- Lines both ends of the cable tube through a robot's waist, so that ten cables can twist there without chafing.
- Tube: bore 80, aluminium, fixed. Its lower end is a flange of 128. The heads of its four screws stand out below and leave a circle of 104 free.
- The cables stand in a ring and need a clear bore of at least 68.
- At the upper end a turning casting surrounds the tube with an opening of 96. The casting's top is 3 below the tube's end. Dirt and water should not fall into that gap, where a shaft seal lies.
- Cables twist up to 165° each way with every pallet cycle.
- One shape for both ends; it must stay in without screws.
- 2,000 a year.

Cable sheaths rub here on every cycle, so the material should be slippery and free of hard edges. Acetal is both, and turns cleanly from tube. At 2,000 a year that needs no mould.

A spigot 16 mm long and 80.6 mm across presses into the tube, and holds by its own grip. The 0.08 mm that would do between metals is too little here: over 80 mm acetal shrinks 0.007 mm per kelvin more than aluminium, so such a grip is gone 12 K below the temperature at fitting, and the lower collar can drop out. If creep takes half of the 0.6 mm, the 0.3 mm left still outlasts 43 K of cooling. The bore is turned to 72 mm, with a wall of 4.3 mm left in the spigot. In the tube it closes to about 71.4 mm, still 3.4 mm more than the cables ask. Chamfers of 1.5 mm ease the cables over both ends.

The rim is 102 mm across and 5 mm thick. At the top it overlaps the 96 mm opening by 3 mm all round and runs 3 mm above the casting, so it roofs the gap without touching. At the bottom the same rim lies against the flange from below, 1 mm clear of the screw heads, and only the grip holds it up.

CAD program (CadQuery, mm):

```python
"""Tube collar."""

import cadquery as cq

GRIP = 0.6  # on the spigot's diameter, for acetal creeps, and shrinks more than the aluminium tube

TUBE_BORE = 80
CHAMFER = 1.5

spigot = (
    cq.Workplane("XY")
    .circle((TUBE_BORE + GRIP) / 2)
    .extrude(-16)
    .faces("<Z")
    .edges()
    .chamfer(CHAMFER)
)

flange = cq.Workplane("XY").circle(102 / 2).extrude(5).edges("%CIRCLE").chamfer(CHAMFER)

result = (
    flange.union(spigot)
    .faces(">Z")
    .workplane()
    .hole(TUBE_BORE - 8)
    .edges(cq.selectors.RadiusNthSelector(0))
    .chamfer(CHAMFER)
)
```
